After a fault trip this button springs 6 mm out of a breaker's front cover, works an alarm switch, and stays out until someone pushes it back; 1,500 a year, flame-retardant. Take as datum the front end of its spring when latched, on the button's axis: the cover's inner face lies 8 mm ahead and its outer face 11 mm, with an 8 mm hole; two slotted guide plates stand 16 and 67 mm behind, with slots 2.8 mm wide and 7.3 and 3.8 mm high, the front one centred on the axis and the rear one 0.75 mm above it. The spring, 8.1 mm inside and 9.5 mm outside, pushes forward with about 6 N, a 4 mm latch bar lies 56 mm behind and 3 mm below the axis on a lever that pivots 29.5 mm behind and 23.5 mm below, and the switch's plunger is 10 mm to one side at the datum.

One moulding does all the jobs: button, slide, latch tooth and switch actuator. Red flame-retardant polycarbonate suits the front of a breaker, and the mould opens sideways, across the thin blade.

The blade is 2.5 × 7 mm. It passes through the spring and runs in both slots, 51 mm apart, so the button can't tilt far. A flange 11 mm across and 2 mm thick takes the spring. It also stops the button at the cover after 6 mm. An ear on the flange reaches sideways over the switch's plunger.

The tooth hooks behind the latch bar. Its face leans so that the spring's thrust on the bar points straight at the lever's pivot. The spring therefore doesn't turn the lever, and a light push can free it. Towards the rear the blade steps down to a 3.5 mm tail. That step meets the rear guide 0.8 mm beyond the latched position, enough travel for the bar to snap in. The visible head is 7 mm in diameter.

CAD program (FreeCAD, mm):

```python
"""Reset button."""

import FreeCAD as App
import Part
from FreeCAD import Vector
from math import acos, atan2, cos, degrees, dist, radians, sin, tan


def polar(centre, radius, angle):
    return (centre[0] + radius * cos(radians(angle)), centre[1] + radius * sin(radians(angle)))


def heading(a, b):
    return degrees(atan2(b[1] - a[1], b[0] - a[0]))


SIDES = (-1, 1)
PIN_DRAFT = 0.75
COVER_WALL = 3
NOSE_FRONT = -12
POST_D = 4
RESET_BUTTON, RESET_HEAD_D, RESET_FRONT = (42, 290), 7, NOSE_FRONT - 1
RESET_POP, RESET_PUSH, RESET_SPRING, RESET_BLADE, RESET_FLANGE = 6, 0.8, 16, (2.5, 7), (11, 2)
FAULT_SHAFT = (28.5, 266.5)
FAULT_BAR = (55, 287)


def polygon_face(points):
    return Part.Face(Part.makePolygon([*points, points[0]]))


def both_halves(*points):
    return [*points, *[(-u, v) for u, v in points[::-1]]]


def arm(a, ra, b, rb, y):
    """Two round ends and their tangents."""
    way, spread = heading(a, b), degrees(acos((ra - rb) / dist(a, b)))
    rim = [polar(a, ra, way - spread), polar(b, rb, way - spread), polar(b, rb, way),
           polar(b, rb, way + spread), polar(a, ra, way + spread), polar(a, -ra, way)]
    a0, b0, b_end, b1, a1, a_end = (Vector(x, y, z) for x, z in rim)
    return Part.Face(Part.Wire([
        Part.LineSegment(a0, b0).toShape(),
        Part.Arc(b0, b_end, b1).toShape(),
        Part.LineSegment(b1, a1).toShape(),
        Part.Arc(a1, a_end, a0).toShape(),
    ]))


RESET_SEAT, RESET_SHEET = NOSE_FRONT + COVER_WALL + RESET_POP + RESET_FLANGE[1], 1.5
RESET_DATUM, RESET_GUIDES_Y = (RESET_SEAT, RESET_BUTTON[1]), (RESET_SEAT + RESET_SPRING, 66)
RESET_TAIL_Z = (FAULT_BAR[1] + POST_D / 2, RESET_BUTTON[1] + 2.5)
FAULT_SWITCH_X = 10


def make_reset_button():
    """Stands out after a fault until it is pushed back. Its tooth bears on the bar in line with the fault shaft, and its ear works the fault contact."""
    (blade_t, blade_h), (flange_d, flange_t) = RESET_BLADE, RESET_FLANGE
    centre, (notch, tail_top), way = (0, RESET_BUTTON[1]), RESET_TAIL_Z, heading(FAULT_SHAFT, FAULT_BAR)
    low, high = (centre[1] + s * blade_h / 2 for s in SIDES)
    touch = polar(FAULT_BAR, POST_D / 2, way)
    root, tip = ((touch[0] + (touch[1] - z) * tan(radians(way)), z) for z in (notch, low))
    shoulder, end = RESET_GUIDES_Y[1] - RESET_PUSH, RESET_GUIDES_Y[1] + RESET_SHEET + RESET_POP + 1
    neck, land, reach = RESET_FRONT + blade_t, 0.8, FAULT_SWITCH_X + 3
    lean = reach * tan(radians(PIN_DRAFT))

    # flange and ear
    flange = arm(centre, flange_d / 2, (FAULT_SWITCH_X, centre[1]), 2.5, RESET_SEAT).extrude(Vector(0, -flange_t, 0))
    section = both_halves((blade_t / 2, RESET_SEAT), (reach, RESET_SEAT - lean),
                          (reach, RESET_SEAT - flange_t + lean), (blade_t / 2, RESET_SEAT - flange_t))
    drafted = polygon_face([Vector(x, y, centre[1] - flange_d) for x, y in section]).extrude(Vector(0, 0, 2 * flange_d))
    flange = flange.common(drafted)

    head = Part.makeCylinder(RESET_HEAD_D / 2, blade_t, Vector(0, neck, centre[1]), Vector(0, -1, 0))
    head = head.makeFillet(0.8, [e for e in head.Edges if abs(e.CenterOfMass.y - RESET_FRONT) < 0.01])

    # blade and tooth
    profile = [(neck, low + 0.5), (RESET_SEAT, low + 0.5), (RESET_SEAT, low), (FAULT_BAR[0] - 8, low),
               (FAULT_BAR[0] - 5, notch), root, tip, (tip[0] + land, tip[1]), (tip[0] + land, notch),
               (end, notch), (end, tail_top), (shoulder, tail_top), (shoulder, high), (RESET_SEAT, high),
               (RESET_SEAT, high - 0.5), (neck, high - 0.5)]
    blade = polygon_face([Vector(-blade_t / 2, y, z) for y, z in profile]).extrude(Vector(blade_t, 0, 0))

    button = blade.multiFuse([flange, head]).removeSplitter()
    return button.translated(Vector(0, -RESET_DATUM[0], -RESET_DATUM[1]))


result = make_reset_button()
Part.show(result)
```
